Each lift motor of a drone stands on a 2 mm aluminium seat, and that on a 4 mm nylon deck, the roof of a hollow pod. Its screws come up from inside and need something firm under their heads. Datum: motor axis.

- Four M3 screws on a 25 mm circle, at 45 degrees to the boom. Each runs in a brass sleeve 4.5 mm outside and 3.8 mm long, set in the deck; the sleeves must bear on this piece.
- Keep an 11 mm circle open on the axis for the motor's shaft.
- The motor's leads pass through the deck from 14 mm off the axis, on the side toward the wing.
- The piece enters along the pod's round neck, 31.6 mm bore, and the pod is 41 mm across inside.
- Load: 45 N of thrust upward and 1.05 N m of torque, with vibration.
- Needed: 400 a year.

Screw heads straight on nylon would sink in and lose their grip. One plate under all four spreads the clamping over the deck, and 2 mm of 6061-T6 is ample: thrust adds only 45 / 4 = 11 N to each screw.

It is a 26 mm square with 4 mm corners, and the surroundings leave little choice. Its edge lies 13 mm from the axis, 1 mm short of the motor's leads, and laid flat it slides in through the 31.6 mm neck. Beyond each screw hole about 2.5 mm of metal remains.

The screw holes are 3.4 mm, smaller than the 4.5 mm sleeves, so the sleeves can stop against the plate. But at 3.8 mm they are 0.2 mm shorter than the deck is thick, and the screws can't squeeze the nylon that far: at about 1.5 kN each they press on 495 mm² with 6000 / 495 = 12 MPa, which at a modulus of 1700 MPa takes 0.03 mm off the 4 mm, and under 0.1 mm even beside the heads. Such sleeves would miss the plate by over 0.1 mm, and the screws would lose their grip as the nylon creeps. So the pod's designer is asked for sleeves 4 mm long, and for a deck sintered 4.3 mm thick and milled on top to between 0 and 0.03 mm above them, while pod and sleeves stand on four pins put in through the screwdriver's holes underneath. The squeeze then closes that gap, as it is greatest beside the screws, and the sleeves bear on the plate, which needs no change for it. Until pod and sleeves are made so, the sleeves miss the plate, and no motor should fly on them. The middle hole is 11 mm.

A flat blank with five holes is a laser job, then tumbled.

CAD program (CadQuery, mm):

```python
"""Backing plate. The motor screws squeeze the pod's deck between this plate and the seat."""

import math
import cadquery as cq

BACKING_PLATE = (26, 26, 2)
MOTOR_PCD = 25  # 4 x M3, the usual outrunner base
SHAFT_RELIEF_D = 11
CLEAR = {2.2: 2.4, 2.5: 2.9, 3: 3.4, 4: 4.5, 5: 6}  # clearance holes


def corners(middle, pitch):
    return [(middle[0] + i * pitch[0] / 2, middle[1] + j * pitch[1] / 2) for i in (-1, 1) for j in (-1, 1)]


MOTOR_SCREWS = corners((0, 0), [MOTOR_PCD / math.sqrt(2)] * 2)

result = (
    cq.Workplane("XY")
    .box(*BACKING_PLATE)
    .edges("|Z")
    .fillet(4)
    .faces(">Z")
    .workplane(origin=(0, 0, 0))
    .hole(SHAFT_RELIEF_D)
    .faces(">Z")
    .workplane(origin=(0, 0, 0))
    .pushPoints(MOTOR_SCREWS)
    .hole(CLEAR[3])
)
```
